Flat leads run down the outside of a small robot's limbs and must not be caught as the joints bend. This part keeps them on the outer face of a joint's arm. The datum is a point on that face, on the arm's centre line, 11.5 mm from the pivot.

- The arm is 18 mm wide and 4.4 mm thick, of glass-filled nylon.
- It has two 1.6 mm holes right through, on the centre line, 4.5 mm either side of the datum.
- The lead runs along the arm, beside the holes. It is 3.2 mm wide and 1 mm thick. At the hips two leads lie on each other.
- The lead must slide lengthwise but not slip out sideways.
- It may have to point to either side of the arm.
- Indoor use; falls onto a floor.
- 8,000 pieces a year.

Two leads on each other are 2 mm thick, so the roof stands 3.3 mm above the arm. Between the screw bosses and an outer lip there are 4.3 mm for a lead of 3.2 mm, and it slides freely. The lip reaches down to the arm, which closes the way out sideways.

The bosses are 6.2 mm across and stand on the arm, so the screws do not bend the roof. Each screw head sits deep in its boss, only 2 mm above the arm. A 2 × 6 mm tapping screw then takes 4 mm of thread in the 4.4 mm arm, and its head is shielded in a fall.

A wall along the other edge supports the roof. The screw pattern is symmetrical, so the part turns round for either side. It is moulded in PA6-GF30. Roof, wall, lip and bosses all draw in one direction.

CAD program (FreeCAD, mm):

```python
"""Cable guide. It stands on z = 0; the lead runs along y under the hook at +x."""

import math
import FreeCAD as App
import Part
from FreeCAD import Vector

CLEAR = 2.2
HEAD_ROOM = 4.4  # counterbore for a 2 mm low head
YOKE_FLOOR = 2
GUIDE_PITCH = 9
GUIDE_H = 4.6
DRAFT = math.tan(math.radians(1))


def rect(x0, x1, y0, y1, z):
    return Part.makePolygon([Vector(x0, y0, z), Vector(x1, y0, z), Vector(x1, y1, z), Vector(x0, y1, z), Vector(x0, y0, z)])


def wall(x0, x1, y0, y1, top):
    """A wall from z = 0 up to top, full size at the top and drafted inwards below."""
    d = top * DRAFT
    return Part.makeLoft([rect(x0, x1, y0, y1, top), rect(x0 + d, x1 - d, y0 + d, y1 - d, 0)], True, True)


bosses, roof = [(0, s * GUIDE_PITCH / 2) for s in (-1, 1)], GUIDE_H - 1.3
boss_top = GUIDE_H + 1.8

plate = Part.makeBox(8, 23, GUIDE_H - roof, Vector(-7, -11.5, roof))
corners = [e for e in plate.Edges if e.BoundBox.ZLength > 1 and e.CenterOfMass.x > 0]
plate = plate.makeFillet(1.5, corners)

parts = [
    Part.makeBox(7.8, 7, GUIDE_H - roof, Vector(1, -3.5, roof)),
    wall(-7, -5.5, -11.5, 11.5, roof),
    wall(7.4, 8.8, -3.5, 3.5, roof),
]
for x, y in bosses:
    parts.append(Part.makeCone(3.1 - roof * DRAFT, 3.1, roof, Vector(x, y, 0)))
    parts.append(Part.makeCone(3.1, 3.1 - (boss_top - roof) * DRAFT, boss_top - roof, Vector(x, y, roof)))
guide = plate.multiFuse(parts).removeSplitter()

head_r, head_depth = (HEAD_ROOM - 0.1) / 2, boss_top - YOKE_FLOOR
for x, y in bosses:
    guide = guide.cut(Part.makeCone(head_r - head_depth * DRAFT, head_r, head_depth, Vector(x, y, YOKE_FLOOR)))
    guide = guide.cut(Part.makeCylinder(CLEAR / 2, GUIDE_H, Vector(x, y, 0)))

result = guide.removeSplitter()
Part.show(result)
```
